A drone's compass must sit far out in the left wing, away from motor currents, yet come out through the wing's root for service. From the root rib's inner face, the module (20 mm along the chord, 24 mm along the span, 5 mm high, 4 g) belongs 140 mm out; the 3 mm root rib and a second one, whose inner face is 159 mm out, both have a slot 36 mm long and 10 mm high with fully rounded ends, in line with each other. Whatever carries the module passes through these slots, must not be magnetic, and is needed 150 times a year.

The module weighs only 4 g, so a flat tongue resting in both slots can carry it. I cut it by laser from 3 mm plywood, which is stiff, light and not magnetic.

The slots' rounded ends leave 26 mm of flat edge, so the tongue is 24 mm wide and lies flat. It is 167.8 mm long and reaches 6 mm beyond the second rib, so both ribs support it from below. The wood alone would leave its outer end loose: the tongue is 3 mm thick in a slot 10 mm high, so gusts and vibration could lift that end by 7 mm and tilt the compass by 2.5°. Before it goes into a wing, it therefore gets a pad of soft sponge rubber, 20 mm wide, 12 mm long and 8 mm thick, stuck on top of its outer end and flush with it; the slots squeeze the pad to 7 mm, and so it holds that end down. Its top edges are cut off at 45°, 5 mm at the front and 2 mm at the back, so that it doesn't catch on the ribs on its way in or out. Tongue and module together are 8 mm high and pass the 10 mm slot in the root rib.

A slot of 100 × 12 mm takes out over a quarter of the wood. It ends 110 mm from the root, and the module begins near 128 mm, so the module has a whole surface under it for foam tape. The corners have a 3 mm radius, which helps the tongue find the second slot out of sight. A bead of silicone at the root keeps it in and can be cut with a knife.

The part in FreeCAD (millimetres):

```python
"""Compass tongue. Slides into the left wing through the slots of its first two ribs, and holds the compass 200 from the nearest motor lead."""

import FreeCAD as App
import Part
from FreeCAD import Vector

ROOT_Y = 357
WING_GAP = 1.2  # the centre wing's skin grows by 1 mm a side in 30 K
OUTER_ROOT = (ROOT_Y + WING_GAP, 0, -230, 23.5, 4.5)
RIB_T = 3
AILERON_Y = (730, 1070)
WING_RIBS = (OUTER_ROOT[0], 517, AILERON_Y[0] - RIB_T, AILERON_Y[1], 900)
RIB_SLOT = (-72, 1, 36, 10)

width = RIB_SLOT[2] - RIB_SLOT[3] - 2
length = WING_RIBS[1] + 3 * RIB_T - WING_RIBS[0]
tongue = Part.makeBox(width, length, RIB_T, Vector(-width / 2, 0, 0))  # a sponge pad, 20 x 12 x 8, is stuck on top of the outer end and fills the second slot's height
tongue = tongue.makeFillet(3, [e for e in tongue.Edges if e.BoundBox.ZLength > RIB_T / 2])

r = 12 / 2
y0, y1 = 60 - 100 / 2 + r, 60 + 100 / 2 - r
slot = Part.Wire([
    Part.LineSegment(Vector(r, y0, 0), Vector(r, y1, 0)).toShape(),
    Part.Arc(Vector(r, y1, 0), Vector(0, y1 + r, 0), Vector(-r, y1, 0)).toShape(),
    Part.LineSegment(Vector(-r, y1, 0), Vector(-r, y0, 0)).toShape(),
    Part.Arc(Vector(-r, y0, 0), Vector(0, y0 - r, 0), Vector(r, y0, 0)).toShape(),
])
tongue = tongue.cut(Part.Face(slot).extrude(Vector(0, 0, RIB_T)))

result = tongue
Part.show(result)
```
